- Job: part of a robot's sheet-steel hull. With a facing partner 16.5 mm away it holds the top eyes of the left and right suspension dampers. It also supports two payload rails.
- Datum: the hull's centre plane, and heights above the floor.
- Dampers: M8 bolts 124 to each side, 241 high, running lengthwise.
- Hull sides: outer faces at 100, 2 thick, top edge at 291.3. They can be slotted from above.
- Deck underside: 294 high. Rail screws are M4, 80 to each side and 16 from the face next to the dampers, on the side away from them.
- Cables run lengthwise through the hull here, up to 247 high.
- Load: 1,150 N along each damper, about 28° from upright, shared with the partner. A payload standing over this end puts 125 N on each rail screw, three times that in a shock.
- Wet floors, some road dirt.
- 800 a year.

Both dampers push on the hull at the same station, so one plate right across it carries both and ties the sides together. It is 4 mm S355, laser-cut with its bolt holes and folded, then welded into slots in the sides.

Half of 1,150 N has an upright share of 508 N, which acts 24 outside the hull's side and bends the plate with about 12 N m. The web is 27 high between its window and its top edge, which gives 12,200 / 486 = 25 MPa. The window's edge at 255 clears the cables, and 20-wide legs run down beside it to 226, along the sides.

Two tabs, 20 wide, fold away from the dampers and lie under the deck at 294. Their inside bend radius is 4, the plate's thickness. The screw stands 14 from the middle of the upright plate, so in a shock a tab's root sees 375 N × 14 mm / 53 mm³ = 99 MPa. The 4 mm also gives the M4 screws one diameter of thread. The tabs are tapped after welding.

The part in FreeCAD (millimetres):

```python
"""Damper bracket."""

import math
import FreeCAD as App
import Part
from FreeCAD import Vector

CLEAR = {3: 3.4, 4: 4.5, 5: 5.5, 6: 6.6, 8: 8.4}  # clearance holes
SHEET = 2
PLATE = 4
HULL_Y = 100
HULL_TOP = 291.3
BRACKET_FOOT, BRACKET_WINDOW = 226, 255
LEG_Y = 80
WEB_TOP = 282
EAR_R = 10.5
TAB_W, TAB_L, TAB_HOLE = 20, 24, 16  # folded tabs under the rails
DECK_Z = 296
RAIL_Y = 80
DAMPER_TOP = (124, 241)
X = Vector(1, 0, 0)
Y = Vector(0, 1, 0)


def outline(points):
    """A face through (u, v) or (u, v, corner radius) points."""
    corners = []
    for i, p in enumerate(points):
        corner = Vector(p[0], p[1], 0)
        if len(p) > 2:
            before, after = points[i - 1], points[(i + 1) % len(points)]
            a = (Vector(before[0], before[1], 0) - corner).normalize()
            b = (Vector(after[0], after[1], 0) - corner).normalize()
            half = a.getAngle(b) / 2
            setback = p[2] / math.tan(half)
            middle = corner + (a + b).normalize() * (p[2] / math.sin(half) - p[2])
            corners.append((corner + a * setback, middle, corner + b * setback))
        else:
            corners.append((corner,))
    edges = []
    for i, corner in enumerate(corners):
        edges.append(Part.LineSegment(corners[i - 1][-1], corner[0]).toShape())
        if len(corner) > 1:
            edges.append(Part.Arc(*corner).toShape())
    return Part.Face(Part.Wire(edges))


def both_sides(half):
    """Points of one half, followed by their mirror images across u = 0."""
    return [*half, *[(-p[0], *p[1:]) for p in reversed(half)]]


def mirrored(points):
    return [(s * u, v) for u, v in points for s in (-1, 1)]


ear = DAMPER_TOP
foot = BRACKET_FOOT
window = BRACKET_WINDOW

(y, z), top, near, far = ear, DECK_Z - SHEET - 2 * PLATE, RAIL_Y - TAB_W / 2, RAIL_Y + TAB_W / 2
outer = [(HULL_Y, foot), (y + EAR_R, z - EAR_R + 1, 10), (y + EAR_R, z + EAR_R - 3, 10), (HULL_Y, z + 26), (HULL_Y, HULL_TOP),
         (far + PLATE, HULL_TOP), (far + PLATE, WEB_TOP, 1.9), (far, WEB_TOP, 1.9), (far, top), (near, top), (near, WEB_TOP, 2)]
member = outline(both_sides([(LEG_Y, window, 10), (LEG_Y, foot, 4), *outer])).extrude(Vector(0, 0, PLATE))
member.Placement = App.Placement(Vector(0, 0, 0), App.Rotation(Vector(1, 1, 1), 120))  # x, y to Y, Z

folds = []
for middle in (-RAIL_Y, RAIL_Y):
    a, b = Vector(0, middle - TAB_W / 2, top), Vector(0, middle + TAB_W / 2, top)
    section = Part.Face(Part.makePolygon([a, b, b + X * PLATE, a + X * PLATE, a]))
    folds.append(section.revolve(a + X * 2 * PLATE, Y, 90))
    flat = TAB_L - 2 * PLATE
    tab = outline([(0, 0), (flat, 0, 3), (flat, TAB_W, 3), (0, TAB_W)]).extrude(Vector(0, 0, PLATE))
    folds.append(tab.translated(Vector(2 * PLATE, middle - TAB_W / 2, DECK_Z - SHEET - PLATE)))
member = member.multiFuse(folds).removeSplitter()

holes = [Part.makeCylinder(2, PLATE, Vector(TAB_HOLE, s * RAIL_Y, DECK_Z - SHEET - PLATE)) for s in (-1, 1)]  # tapped M4
holes += [Part.makeCylinder(CLEAR[8] / 2, PLATE, Vector(0, u, v), X) for u, v in mirrored([ear])]
for hole in holes:
    member = member.cut(hole)

result = member
Part.show(result)
```
